A small gear motor has to turn a wheel's axle on the same line in a toy car, and a link between them is missing. Datum: the gearbox's front face, with z toward the wheel.

- The motor's shaft is 2 mm, with a flat that leaves 1.5 mm. The flat runs from z 0.2 to the end at z 3.5.
- The axle's head is a hexagon, 3 mm across flats, from z 4.1 to 5.6. The axle can move 0.3 mm inward and 0.2 mm outward, and sits with 0.1 mm of radial play. No end load may reach the gearbox.
- The opening round the link is 5.9 mm in diameter. A fixed rib stands at z 5.8.

The torque is 8 mN m at most, at up to 490 rpm, reversing. The wheel and axle are pushed in after the link is on the motor. 200,000 a year.

The two ends are different jobs: one must grip, the other must slide. Acetal does both, being springy enough for a light press and slippery enough for the axle. Injection moulding forms both sockets with a core pin from each end.

The body is 5.4 mm across and 5.2 mm long, from z 0.3 to 5.5, clear of the gearbox and the rib.

The motor's end has a flatted bore, 0.04 mm under the shaft's size, so the link stays on during assembly.

The axle's end is a hexagon 3.25 mm across flats and 1.9 mm deep. The loose fit is there to take up the axle's play: it gives 0.125 mm a side against 0.1 mm. At 3.15 mm it would give only 0.075 mm, and the axle could push the motor's shaft sideways. The socket's floor is 0.5 mm from the axle's head, more than the 0.3 mm it can move, so a knock on the wheel does not reach the gearbox. The mouth flares over its last 0.3 mm to guide the head in. The wall over the hexagon's corners is about 0.8 mm.

The part in CadQuery (millimetres):

```python
"""Coupling. Takes the gear motor's flatted shaft at one end and the axle's hexagon at the other.
Here z 0 is the coupling's motor end, 0.3 mm in front of the gearbox's face."""

import math
import cadquery as cq

DRAFT = 0.7
PRESS = 0.04
LEAD_IN = 0.3
AXLE_D = 2
AXLE_HEX = 3
AXLE_HEAD = 1.5
AXLE_X = (26.4, 58.2)
OUTPUT_FLAT = 1.5
COUPLING_D, COUPLING_X = 5.4, (21.1, 26.3)
THRUST_X = AXLE_X[0] - AXLE_HEAD - 0.5  # the socket's floor, 0.5 mm inward of the axle's head; X sizes count from the car's middle, with the gearbox's face at 20.8
COUPLING_FLOOR = THRUST_X - COUPLING_X[0]


def tan(angle):
    return math.tan(math.radians(angle))


def hexagon(flats):
    return [(flats / math.sqrt(3) * math.cos(k * math.pi / 3), flats / math.sqrt(3) * math.sin(k * math.pi / 3)) for k in range(6)]


def flatted(d, across, z0, z1):
    flat = across - d / 2
    half = math.sqrt((d / 2) ** 2 - flat**2)
    return (
        cq.Workplane("XY", origin=(0, 0, z0))
        .moveTo(flat, half)
        .threePointArc((-d / 2, 0), (flat, -half))
        .close()
        .extrude(z1 - z0)
    )


long = COUPLING_X[1] - COUPLING_X[0]
flats = AXLE_HEX + 0.25  # 0.125 a side, more than the axle's radial play of 0.1

body = (
    cq.Workplane("XZ")
    .polyline([(0, 0), (COUPLING_D / 2 - long * tan(DRAFT), 0), (COUPLING_D / 2, long), (0, long)])
    .close()
    .revolve(360, (0, 0, 0), (0, 1, 0))
)
socket = (
    cq.Workplane("XY", origin=(0, 0, COUPLING_FLOOR))
    .polyline(hexagon(flats))
    .close()
    .extrude(long - LEAD_IN - COUPLING_FLOOR)
)
lead_in = (
    cq.Workplane("XY", origin=(0, 0, long - LEAD_IN))
    .polyline(hexagon(flats))
    .close()
    .workplane(offset=LEAD_IN)
    .polyline(hexagon(flats + 2 * 0.1))
    .close()
    .loft(ruled=True)
)

result = (
    body.cut(flatted(AXLE_D - PRESS, OUTPUT_FLAT - PRESS, 0, long))
    .cut(socket)
    .cut(lead_in)
)
```
